A robot's cable harness, 56 mm thick, enters its hollow lower arm through one window and leaves through another. The stretch between them needs a cover. Positions are from the cover's middle.

- The arm's outer face is flat. Four bosses stand 4 mm proud of it, each with an M6 thread, at 68 mm to either side and 100 mm up and down.
- Both windows are 76 mm wide. The lower one runs from 61 to 209 mm below the middle, the upper one from 61 to 219 mm above.
- Close at least the first 50 mm of each window, and leave at least 90 mm of each open for the harness.
- It carries no load but knocks and a leaning hand.
- Coolant mist and chips are about.
- 1,000 a year.

The bosses lie in one plane and nothing has to be enclosed at the sides, so a flat sheet does the job without a fold. I laser-cut it from 2.28 mm DC01 steel and powder coat it against coolant.

The windows set the height. Closing 50 mm needs an edge at least 111 mm from the middle. Leaving 90 mm of the lower window open allows 119 mm at most. I take 115 mm, which closes 54 mm of each window and leaves 94 and 104 mm open for the 56 mm harness.

The width is 164 mm, which puts 14 mm of sheet outside each hole's centre. The four holes are 6.6 mm, so each thread may lie 0.3 mm out of place. The corners have a 14 mm radius, so none catches a sleeve or a cable. The laser leaves the edges square. The harness can rub on the top and bottom ones where it passes under the sheet, and a hand can meet any of them, so the whole outline is deburred and rounded by 0.5 mm on both faces before the sheet is coated.

The part in FreeCAD (millimetres):

```python
"""Arm cover."""

import FreeCAD as App
import Part
from FreeCAD import Vector

CLEAR = {3: 3.4, 4: 4.5, 5: 5.5, 6: 6.6, 8: 9, 10: 11, 12: 13.5, 16: 17.5, 20: 24}


def four(u, v):
    return [(u, v), (-u, v), (-u, -v), (u, -v)]


ARM_COVER, ARM_COVER_T = (82, 115), 2.28  # half sizes
ARM_COVER_EDGE = 0.5  # rounds the outline on both faces, for the harness and for hands
ARM_COVER_SCREWS = (four(68, 100), 6)


def rod(d, start, end, spots=((0, 0),)):
    return [Part.makeCylinder(d / 2, end - start, Vector(u, v, start)) for u, v in spots]


thickness = ARM_COVER_T
spots, d = ARM_COVER_SCREWS

piece = Part.makeBox(2 * ARM_COVER[0], 2 * ARM_COVER[1], thickness, Vector(-ARM_COVER[0], -ARM_COVER[1], 0))
upright = [e for e in piece.Edges if abs(e.CenterOfMass.z - thickness / 2) < 0.01]
piece = piece.makeFillet(14, upright)
rims = [e for e in piece.Edges if abs(e.CenterOfMass.z - thickness / 2) > thickness / 2 - 0.01]
piece = piece.makeFillet(ARM_COVER_EDGE, rims)
piece = piece.cut(rod(CLEAR[d], -1, thickness + 1, spots))

result = piece
Part.show(result)
```
